Output conductor of a half-bridge module, 495 A rms. Datum: middle of the cooler face, z up, the busbar end towards -y; mm.

- Three M8 busbar bolts at x = 0, ±22.5, y = -62; contact face z = 40, nut tops 38.3; 100 N upward pull.
- A cover comes down over it: three slots, y = -53.8 to -51.7, 19.5 wide at most, within x = ±31.7; ceiling between them z = 35.5.
- Two lands at z = 5.8, x = -5.5 to 14, y = ±(2 to 47). Chips fill x = 4 to 13.5, centred on y = ±12, ±22, ±32, ±42; bond wires end at x = -3.9. Only the strip between is free for welding, from above.
- Bond wires elsewhere reach z = 9.8.
- A DC plate follows later at z = 15, with DC legs down both sides from x = ±22.5 outwards; keep 1.2 from them all.
- Chips should share the current evenly.
- 20,000 a year.

The only free copper lies in the middle, under the conductor itself. So the plate spans the circuit at z = 12, about 2 mm above the wires and 1.5 mm below the DC plate, and its four legs are bent down out of windows. Each window, 15.2 x 15 mm, supplies the metal for its leg and lets the welding horn through.

The feet stand at y = ±17 and ±37, each level with the gap between two chips, so every chip has one close by. Each is 11 mm wide with 4 mm of flat, and ends 0.9 mm short of the wires.

It is stamped from 1.5 mm ETP copper, 41 mm wide. Beside a window 39 mm² remains, up to 13 A/mm² over 15 mm. Three tabs of 17.5 mm give 79 mm². They pass the cover straight and are then folded over the nuts. The shoulders between them take the busbar's pull. Nickel plating protects the contacts.

The model, in CadQuery:

```python
"""AC terminal."""

import cadquery as cq

BASE_L = 140
BASE_T = 4
WALL = 2.5
GAP = 0.3
DECK_Z, BLOCK_Z = 30, 38
SHELF_Z = DECK_Z - 2 * WALL
CEILING_Z = BLOCK_Z - WALL
BLOCK_W = 72
TILE_T = 1
FOIL_T = 0.4
PATTERN_Z = BASE_T + FOIL_T + TILE_T
CIRCUIT_Z = PATTERN_Z + FOIL_T
LOWER = -26.5  # from the upper switch to the lower one; this and CHIP_X count towards -x
CHIP = 9.5
CHIP_X = 17.75
BAR_T, BAR_R, TAB_Z, TAB_L, TAB_HOLE, TAB_PITCH = 1.5, 1.5, 40, 20, 9.5, 22.5
OUTER_ROW = 62
LEG_X, LEG_ROOT, FOOT_W, FOOT_L, CORNER_R = CHIP_X + CHIP / 2, BAR_R + 1, 11, 7, 0.8
WINDOW = (15.2, FOOT_W + 4)  # in the AC plate, round each leg that is bent out of it
AC_PLATE_Z = 12
AC = {"tabs": (-TAB_PITCH, 0, TAB_PITCH), "tab_w": 17.5, "end": 49, "row": -OUTER_ROW, "plate": AC_PLATE_Z,
      "side": 20.5, "leg": -LEG_X - LOWER, "feet": (-37, -17, 17, 37)}


def bent_strip(plane, path, thickness, radius, width):
    """Strip bent along a middle line, with one inside radius."""
    (start, z0), (x, _), (_, z1), (end, _) = path
    half, outer = thickness / 2, radius + thickness
    s = 1 if z1 > z0 else -1
    return (
        cq.Workplane(plane)
        .moveTo(start, z0 - s * half)
        .lineTo(x - half + outer, z0 - s * half)
        .tangentArcPoint((x - half, z0 + s * (outer - half)), relative=False)
        .lineTo(x - half, z1 - s * (half + radius))
        .tangentArcPoint((x - half - radius, z1 - s * half), relative=False)
        .lineTo(end, z1 - s * half)
        .lineTo(end, z1 + s * half)
        .lineTo(x + half - outer, z1 + s * half)
        .tangentArcPoint((x + half, z1 + s * (half - outer)), relative=False)
        .lineTo(x + half, z0 + s * (half + radius))
        .tangentArcPoint((x + half + radius, z0 + s * half), relative=False)
        .lineTo(start, z0 + s * half)
        .close()
        .extrude(width / 2, both=True)
    )


def terminal_path(row, plate, end):
    """Middle line (y, z) through plate, upright and tab."""
    half = BAR_T / 2
    upright = row + TAB_L / 2 - half
    return [(end, plate + half), (upright, plate + half), (upright, TAB_Z - half), (row - TAB_L / 2, TAB_Z - half)]


def leg_path(plate, leg):
    """Middle line (x, z) from the plate down a leg and along its foot."""
    half = BAR_T / 2
    return [(leg - x, z + half) for x, z in ((-LEG_ROOT, plate), (half, plate), (half, CIRCUIT_Z), (FOOT_L, CIRCUIT_Z))]


path = terminal_path(AC["row"], AC["plate"], AC["end"])
leg = leg_path(AC["plate"], AC["leg"])
apron_y = path[1][0] + BAR_T / 2 + LEG_ROOT  # up to here the plate has the upright's width

metal = bent_strip("YZ", path, BAR_T, BAR_R, 2 * TAB_PITCH + AC["tab_w"])

# the shoulders between the tabs bear under the cover
metal = metal.cut(
    cq.Workplane("XY", origin=(0, AC["row"], CEILING_Z))
    .rarray(TAB_PITCH, 1, 2, 1)
    .rect(TAB_PITCH - AC["tab_w"], 2 * TAB_L)
    .extrude(2 * TAB_L)
)

side_x = AC["side"] + BLOCK_W / 2
metal = metal.cut(
    cq.Workplane("XY")
    .pushPoints([(x, apron_y + BASE_L / 2) for x in (-side_x, side_x)])
    .rect(BLOCK_W, BASE_L)
    .extrude(SHELF_Z)
)

metal = metal.cut(
    cq.Workplane("XY")
    .pushPoints([(leg[0][0] - WINDOW[0] / 2, y) for y in AC["feet"]])
    .rect(*WINDOW)
    .extrude(SHELF_Z)
)
strip = bent_strip("XZ", leg, BAR_T, BAR_R, FOOT_W)
for y in AC["feet"]:
    metal = metal.union(strip.translate((0, y, 0)))

metal = (
    metal.edges()
    .filter(lambda e: abs(e.Length() - BAR_T) < 1e-6 and not CEILING_Z + GAP < e.Center().z < BLOCK_Z)
    .fillet(CORNER_R)
)

result = metal.cut(
    cq.Workplane("XY", origin=(0, AC["row"], TAB_Z - BAR_T / 2))
    .pushPoints([(x, 0) for x in AC["tabs"]])
    .circle(TAB_HOLE / 2)
    .extrude(BAR_T, both=True)
)
```
